- Job: carries the motors, boards and battery of a small ducted quadcopter, and shields its propellers.
- Datum: craft centre on the floor, z up, nose toward -y; right is +x, as seen facing the nose.
- Motors at (±28.5, ±28.5), mounting faces at z 3.8: three M1.4 screws from below on a 6.6 mm circle. The shaft, with a 2.8 mm clip, projects 0.75 mm under the face.
- Propellers sweep 42.8 mm, between z 11.2 and 14.5.
- Circuit board: underside at z 13.5, supported at 18 mm on both axes. M2 screws pass up at left, front and right; at the rear a 4 x 0.6 mm screw head hangs below it. Locating holes of 1.4 mm at (-6.4, ±9.5).
- Battery, 16 mm wide, slides in from the tail under z 11.4. Its two 1.7 mm wires need holding at the tail.
- Battery tray: hangs on the same three M2 screws, its 4 mm posts against the frame at z 11.4.
- Foam feet, with a 10.8 mm hole, under the motors.
- USB Micro-B plug: comes in along the rear right diagonal, its axis at z 20, to a socket whose mouth is 13 mm from the centre. Its grip, up to 10.6 mm wide and 8.5 mm high, reaches down to z 15.8.
- Thrust 0.3 N a motor; daily crashes, down to -5 °C.
- 3,000 a year.

Daily crashes in frost call for a material that bends and springs back, so I use impact-copolymer polypropylene. At 3,000 a year one injection moulding can hold everything.

Each guard's inner radius is at least 24.1 mm, which leaves 2.7 mm to the blade tips. The wall is 2.1 mm thick at the lip, where it meets walls, and 1.3 mm below, except beside the middle opening, where it thickens to 2.4 mm. Six struts, about 2.5 mm wide and 1.8 mm deep at the seat, carry each motor. The seat is 1.1 mm thick under the screw heads, with a 4 mm hole for the shaft's clip. An 11.6 mm collar below it stretches the foam foot.

Bosses carry the board. Both dowels stand on the same side of the centre, so the board fits one way only. Two straps, chamfered for the battery's nose, form the battery's roof. The battery wires snap into a keyhole in the rear bridge, which needs a slide in the mould, as do the lugs' square eyes. The ribs on the guards lean 3 degrees where the mould halves shut on each other.

The model, in CadQuery:

```python
"""Frame."""

import math
import cadquery as cq

DRAFT = 1
ARM = 28.5  # rotor axes from the middle, in x and in y
POST_R = 18  # stack posts: the standard whoop square, turned 45 degrees
M2_CLEAR = 2.2
RING_TOP, RING_BOTTOM = 16, 11.4
RING_OUT, RING_IN = 26.4, 24.3  # radii at the lip
RING_LOW_OUT, RING_LOW_IN = 25.4, 24.1  # radii at the lower edge
LIP_ROUND = 0.4
SEAT_R, SEAT_TOP, SEAT_BOTTOM = 7.7, 3.8, 2
SEAT_RECESS_D, SEAT_RECESS = 9.6, 0.7  # room for the screw heads
SEAT_RELIEF_D, SEAT_HOLE_D = 4, 1.6
STRUT_W, STRUT_FILLET = 3, 0.8
STRUT_TOP = [(10, SEAT_TOP), (20, 5.8), (RING_LOW_IN, RING_BOTTOM)]  # start, knee and end of the sweep
STRUT_UNDER = [(11, SEAT_BOTTOM), (21, 4.45), (RING_LOW_OUT, RING_BOTTOM)]
LUG_R, RIB_R = 27.2, 26.7  # the lug, and the rib that runs up the guard from it
SHUT_OFF = 3  # degrees: the ribs' flanks lean as the mould's halves do where they shut on each other
LUG_UNDER = [(12, SEAT_BOTTOM), (23, 4.75), (LUG_R, RING_BOTTOM)]
LUG_W, SIDE_LUG_W, LUG_FLARE = 4.6, 3.6, (22.5, 24.4)
SIDE_STRUT, END_STRUT, DIAGONAL_STRUT = 22, 100, 139  # angles from the outward x, to both sides
STRUTS = [side * angle for angle in (SIDE_STRUT, END_STRUT, DIAGONAL_STRUT) for side in (1, -1)]
FRONT_LUGS = (SIDE_STRUT, -SIDE_STRUT, END_STRUT, DIAGONAL_STRUT)
REAR_LUGS = FRONT_LUGS[:3]  # the battery passes between the rear diagonal struts
LUG_EYE_W, LUG_EYE_H, LUG_EYE_DEPTH, LUG_EYE_Z = 1.3, 1.2, 1.4, 10
TAB_ANGLE, TAB_H = 28, 1.8  # the guard is deeper over each side strut
INNER_BRIDGE, OUTER_BRIDGE = (22.2, 25.7), (36.5, 39.5)
BRIDGE_FILLET, BRIDGE_BLEND, WELL_FILLET = 1, 3.5, 1.5
CORING_W, CORING_L, CORING_H = 1.4, 6.5, 3.2  # the inner bridges are hollow underneath
NOSE_W, NOSE_T, NOSE_BOTTOM = 12.6, 1.5, 8
MARK_D, MARK_H, MARK_SPREAD = 1.2, 0.15, 3  # round marks on the bridges
BOSS_D, BOSS_TOP, BOSS_RIB_W, BOSS_RIB_H = 6, 13.5, 1.6, 1.6
REAR_BORE_D, REAR_BORE = 4.3, 0.9  # pocket for the rear screw's head; its floor shields the battery
STRAP_Y, STRAP_W, STRAP_T, STRAP_LEAD_IN = 9.5, 2.4, 1, (1.2, 0.6)  # roof of the battery bay
DOWEL_X = -6.4
DOWEL_D = 1.2
DOWEL_FOOT_D = 2.2
DOWEL_TIP = 0.3
CLIP_W, CLIP_H, CLIP_Z, CLIP_THROAT = 3.6, 1.8, 13.1, 1.3  # the battery lead snaps into the rear bridge from below
DIP_W, DIP_H = 11.6, 0.6  # the rear right lip clears a Micro-B plug's largest grip, 10.6 x 8.5
FOOT_COLLAR_D = 11.6
FOOT_COLLAR_H = 1.4
FOOT_LEAD_IN = 0.3
MOTOR_PCD = 6.6
LEAD_ANGLE = 122  # the leads leave between the two inner struts
ESC_T = 1
FC_SIDE = 24.6
RAIL_PLAY = 0.2
CELL_W = 16
BAY_W = CELL_W + 2 * RAIL_PLAY
USB_OVERHANG = 0.7
USB_MOUTH = FC_SIDE / 2 + USB_OVERHANG


def polar(radius, angle):
    return radius * math.cos(math.radians(angle)), radius * math.sin(math.radians(angle))


def lean(height, angle=DRAFT):
    return height * math.tan(math.radians(angle))


def level(z):
    return cq.Workplane("XY", origin=(0, 0, z))


def spin(body, angle):
    return body.rotate((0, 0, 0), (0, 0, 1), angle)


def turn(section, arc=360):
    """Revolves a half section about the upright axis."""
    return section.revolve(arc, (0, 0, 0), (0, 1, 0))


def drafted(plate, bottom):
    """The plate's outline, run down from the lip's height; it narrows on the way."""
    depth = RING_TOP - bottom
    upper = plate.faces(">Z").val().outerWire()
    lower = upper.offset2D(-lean(depth), "intersection")[0].translate(cq.Vector(0, 0, -depth))
    return cq.Workplane(obj=cq.Solid.makeLoft([upper, lower], True))


def sweep_up(section, points):
    """A strut's edge: level at first, then up to the guard in two arcs."""
    heading = 0
    for (r, z), end in zip(points, points[1:]):
        chord = math.degrees(math.atan2(end[1] - z, end[0] - r))
        half = math.dist((r, z), end) / 2 / math.cos(math.radians((chord - heading) / 2))
        dr, dz = polar(half, (chord + heading) / 2)
        section = section.threePointArc((r + dr, z + dz), end)
        heading = 2 * chord - heading
    return section


def bowl_section():
    """Half section of the room above the struts, which reaches into the guard's wall."""
    section = cq.Workplane("XZ").moveTo(0, SEAT_TOP).lineTo(*STRUT_TOP[0])
    return sweep_up(section, STRUT_TOP).lineTo(RING_IN + 2 * LIP_ROUND, RING_TOP).lineTo(0, RING_TOP).close()


def ledge_section():
    """Half section of the room above the lugs."""
    return cq.Workplane("XZ").polyline([
        (RIB_R, RING_BOTTOM), (LUG_R + 3, RING_BOTTOM), (LUG_R + 3, RING_TOP), (RIB_R - lean(RING_TOP - RING_BOTTOM), RING_TOP),
    ]).close()


def under_section(points):
    """Half section of the room under a strut."""
    section = sweep_up(cq.Workplane("XZ").moveTo(*points[0]), points)
    return section.lineTo(LUG_R + 3, RING_BOTTOM).lineTo(LUG_R + 3, 0).lineTo(points[0][0], 0).close()


def lug_width(angle, lugs):
    return SIDE_LUG_W if abs(angle) == SIDE_STRUT else LUG_W if angle in lugs else STRUT_W


def strut_outline(tip):
    """One strut along x, from above; it widens to its lug under the ring."""
    side = [(0, STRUT_W / 2), (LUG_FLARE[0], STRUT_W / 2), (LUG_FLARE[1], tip / 2), (LUG_R + 1.5, tip / 2)]
    return [(r, -w) for r, w in side] + side[::-1]


def spider_plate(lugs):
    """Motor seat and six struts, from above."""
    plate = spin(level(RING_TOP).circle(SEAT_R).extrude(-1), SIDE_STRUT)
    for angle in STRUTS:
        strut = level(RING_TOP).polyline(strut_outline(lug_width(angle, lugs))).close().extrude(-1)
        plate = plate.union(spin(strut, angle))
    return (
        plate.edges("|Z")
        .filter(lambda e: math.hypot(e.Center().x, e.Center().y) < SEAT_R + 0.1)
        .fillet(STRUT_FILLET)
    )


def rib_blank(width):
    """A block on a lug, from inside the guard's wall to beyond the lug; it widens toward the lip."""
    depth = RING_TOP - RING_BOTTOM
    return (
        level(RING_TOP)
        .center(RIB_R, 0)
        .rect(4, width + 2 * (lean(depth, SHUT_OFF) - lean(depth)))
        .extrude(-depth, taper=SHUT_OFF)
    )


def well_plate():
    """The four-pointed opening between the guards."""
    return (
        level(RING_TOP)
        .rect(2 * INNER_BRIDGE[0], 2 * INNER_BRIDGE[0])
        .extrude(-1)
        .cut(level(RING_TOP).rarray(2 * ARM, 2 * ARM, 2, 2).circle(RING_OUT).extrude(-1))
        .edges("|Z")
        .fillet(WELL_FILLET)
    )


def gap_at(distance):
    """Width between two guards at this distance from the middle."""
    return 2 * (ARM - math.sqrt(RING_OUT**2 - (distance - ARM) ** 2))


def bridge_plate():
    """An outer bridge, from above, with its blends into the guards."""
    wide = gap_at(OUTER_BRIDGE[1] + BRIDGE_BLEND)
    inner = (
        level(RING_TOP)
        .center(0, OUTER_BRIDGE[0] - 2 * BRIDGE_FILLET)
        .rect(gap_at(OUTER_BRIDGE[0]), 4 * BRIDGE_FILLET)
        .extrude(-1)
        .edges("|Z")
        .fillet(BRIDGE_FILLET)
    )
    outer = (
        level(RING_TOP)
        .center(0, OUTER_BRIDGE[1] + 1.5 * BRIDGE_BLEND)
        .rect(wide, 3 * BRIDGE_BLEND)
        .extrude(-1)
        .edges("|Z")
        .fillet(BRIDGE_BLEND)
    )
    length = OUTER_BRIDGE[1] - OUTER_BRIDGE[0] + BRIDGE_BLEND
    return (
        level(RING_TOP)
        .center(0, OUTER_BRIDGE[0] - BRIDGE_FILLET / 2 + length / 2)
        .rect(wide + 3, length)
        .extrude(-1)
        .cut(inner)
        .cut(outer)
    )


def eyes(lugs):
    return [angle for angle in lugs if abs(angle) != SIDE_STRUT]


def guard(lugs):
    """A guard about its own axis, with the craft's side toward +x and its end toward +y."""
    part = drafted(spider_plate(lugs), SEAT_BOTTOM).cut(turn(under_section(LUG_UNDER)))
    for angle in lugs:
        part = part.union(spin(rib_blank(lug_width(angle, lugs)), angle))
    part = part.cut(turn(ledge_section()))

    for angle in sorted(set(STRUTS) - set(lugs)):  # a strut without a lug ends under the ring
        above = cq.Workplane("XZ").polyline([
            (0, RING_BOTTOM), (LUG_R + 3, RING_BOTTOM), (LUG_R + 3, RING_TOP), (0, RING_TOP),
        ]).close()
        for section in (under_section(STRUT_UNDER), above):
            part = part.cut(spin(turn(section, 30), angle - 15))
    part = part.cut(turn(bowl_section()))

    wall = cq.Workplane("XZ").polyline([
        (RING_LOW_IN, RING_BOTTOM), (RING_LOW_OUT, RING_BOTTOM), (RING_OUT, RING_TOP), (RING_IN, RING_TOP),
    ]).close()
    part = part.union(
        turn(wall).faces(">Z").edges(cq.selectors.RadiusNthSelector(0)).fillet(LIP_ROUND)
    )

    tab = turn(
        cq.Workplane("XZ").polyline([
            (RING_LOW_IN, RING_BOTTOM), (RING_LOW_IN + lean(TAB_H), RING_BOTTOM - TAB_H),
            (RING_LOW_OUT - lean(TAB_H), RING_BOTTOM - TAB_H), (RING_LOW_OUT, RING_BOTTOM),
        ]).close(),
        TAB_ANGLE,
    )
    for angle in (SIDE_STRUT, -SIDE_STRUT):
        part = part.union(spin(tab, angle - TAB_ANGLE / 2))

    for angle in eyes(lugs):  # square eyes, which look fore or aft
        x, y = polar(LUG_R, angle)
        part = part.cut(cq.Workplane().box(LUG_EYE_W, 2 * LUG_EYE_DEPTH, LUG_EYE_H).translate((x, y, LUG_EYE_Z)))

    collar = (
        level(SEAT_BOTTOM)
        .circle(FOOT_COLLAR_D / 2)
        .extrude(-FOOT_COLLAR_H)
        .faces("<Z")
        .edges()
        .chamfer(FOOT_LEAD_IN)
    )
    recess = SEAT_BOTTOM + SEAT_RECESS
    return (
        part.union(collar)
        .cut(level(0).circle(SEAT_RECESS_D / 2 + lean(recess)).extrude(recess, taper=DRAFT))
        .cut(level(0).circle(SEAT_RELIEF_D / 2).extrude(2 * SEAT_TOP))
        .cut(
            level(0)
            .polarArray(MOTOR_PCD / 2, 180 - LEAD_ANGLE, 360, 3)
            .circle(SEAT_HOLE_D / 2)
            .extrude(2 * SEAT_TOP)
        )
    )


def dowels():
    return [(DOWEL_X, side * STRAP_Y) for side in (-1, 1)]


def strap_lead_in(side):
    """What is chamfered off a strap's rear lower edge, for the battery's nose."""
    return (
        cq.Workplane("YZ", origin=(0, side * STRAP_Y + STRAP_W / 2, RING_BOTTOM))
        .polyline([(0, 0), (0, STRAP_LEAD_IN[1]), (-STRAP_LEAD_IN[0], 0)])
        .close()
        .extrude(BAY_W / 2, both=True)
    )


def clip():
    """The keyhole for the battery lead, through the rear bridge."""
    face = cq.Workplane("XZ", origin=(0, OUTER_BRIDGE[0], 0))
    length = OUTER_BRIDGE[1] - OUTER_BRIDGE[0]
    throat = face.polyline([
        (-CLIP_THROAT / 2, CLIP_Z), (-CLIP_THROAT / 2, RING_BOTTOM + 0.4), (-CLIP_THROAT / 2 - 0.4, RING_BOTTOM),
        (CLIP_THROAT / 2 + 0.4, RING_BOTTOM), (CLIP_THROAT / 2, RING_BOTTOM + 0.4), (CLIP_THROAT / 2, CLIP_Z),
    ]).close().extrude(-length)
    slot = (
        cq.Workplane("XZ", origin=(0, OUTER_BRIDGE[0], CLIP_Z))
        .slot2D(CLIP_W, CLIP_H)
        .extrude(-length)
    )
    return slot.union(throat)


def marks():
    """The marks on one side's bridges."""
    return (
        level(RING_TOP)
        .pushPoints([(sum(OUTER_BRIDGE) / 2, 0)] + [(sum(INNER_BRIDGE) / 2, side * MARK_SPREAD) for side in (-1, 1)])
        .circle(MARK_D / 2)
        .extrude(-MARK_H)
    )


def usb_dip():
    """The dip in the lip before the USB socket."""
    return (
        cq.Workplane(cq.Plane(origin=(0, 0, RING_TOP), xDir=(-1, 1, 0), normal=(1, 1, 0)))
        .workplane(offset=USB_MOUTH)
        .polyline([(-DIP_W / 2, -DIP_H), (DIP_W / 2, -DIP_H), (DIP_W / 2 + 2 * DIP_H, 0), (-DIP_W / 2 - 2 * DIP_H, 0)])
        .close()
        .extrude(DIP_W / 2)
    )


def make_frame():
    depth = RING_TOP - RING_BOTTOM
    quarters = range(0, 360, 90)

    # the middle, with the four inner bridges
    frame = (
        level(RING_TOP)
        .rect(2 * INNER_BRIDGE[1], 2 * INNER_BRIDGE[1])
        .extrude(-depth, taper=DRAFT)
        .cut(drafted(well_plate(), RING_BOTTOM))
    )
    bridge = drafted(bridge_plate(), RING_BOTTOM)
    for angle in quarters:
        frame = frame.union(spin(bridge, angle))

    # bridges end inside the guards' walls
    frame = frame.cut(
        level(0).rarray(2 * ARM, 2 * ARM, 2, 2).circle((RING_LOW_IN + RING_LOW_OUT) / 2).extrude(2 * RING_TOP)
    )
    coring = (
        cq.Workplane("XY", origin=(sum(INNER_BRIDGE) / 2, 0, RING_BOTTOM))
        .placeSketch(cq.Sketch().rect(CORING_W, CORING_L).vertices().fillet(0.4))
        .extrude(CORING_H, taper=DRAFT)
    )
    for angle in quarters:
        frame = frame.cut(spin(coring, angle))

    # flat face of the front bridge
    frame = frame.union(
        level(RING_TOP)
        .center(0, NOSE_T / 2 - OUTER_BRIDGE[1])
        .rect(NOSE_W, NOSE_T)
        .extrude(NOSE_BOTTOM - RING_TOP, taper=DRAFT)
    )
    frame = frame.union(
        level(RING_BOTTOM)
        .polarArray(POST_R, 0, 360, 4)
        .rect(BOSS_RIB_W, gap_at(POST_R) + 1.6)
        .extrude(BOSS_RIB_H, taper=DRAFT)
    )
    frame = frame.union(
        level(RING_BOTTOM)
        .polarArray(POST_R, 0, 360, 4)
        .circle(BOSS_D / 2)
        .extrude(BOSS_TOP - RING_BOTTOM, taper=DRAFT)
    )

    straps = (
        level(RING_BOTTOM)
        .pushPoints([(0, -STRAP_Y), (0, STRAP_Y)])
        .rect(gap_at(STRAP_Y - STRAP_W / 2), STRAP_W)
        .extrude(STRAP_T)
        .cut(level(RING_BOTTOM).rarray(2 * ARM, 2 * ARM, 2, 2).circle(RING_LOW_OUT).extrude(STRAP_T))
    )
    frame = frame.union(straps)
    for side in (-1, 1):
        frame = frame.cut(strap_lead_in(side))

    frame = frame.union(
        level(RING_BOTTOM + STRAP_T)
        .pushPoints(dowels())
        .circle(DOWEL_FOOT_D / 2)
        .extrude(BOSS_TOP - RING_BOTTOM - STRAP_T)
    )
    frame = frame.union(
        level(BOSS_TOP)
        .pushPoints(dowels())
        .circle(DOWEL_D / 2)
        .extrude(ESC_T + DOWEL_TIP)
        .faces(">Z")
        .edges()
        .chamfer(DOWEL_TIP)
    )

    frame = (
        frame.cut(level(0).pushPoints(tray_posts()).circle(M2_CLEAR / 2).extrude(RING_TOP))
        .cut(level(BOSS_TOP).center(0, POST_R).circle(REAR_BORE_D / 2).extrude(-REAR_BORE))
        .cut(clip())
    )

    rear_right = guard(REAR_LUGS).translate((ARM, ARM, 0))
    front_right = guard(FRONT_LUGS).translate((ARM, ARM, 0)).mirror("XZ")
    for corner in (rear_right, front_right, rear_right.mirror("YZ"), front_right.mirror("YZ")):
        frame = frame.union(corner)

    for angle in quarters:
        frame = frame.cut(spin(marks(), angle))
    return frame.cut(usb_dip())


def tray_posts():
    """Left, front and right; the tail stays open for the battery."""
    return [polar(POST_R, angle) for angle in (180, 270, 0)]


result = make_frame()
```
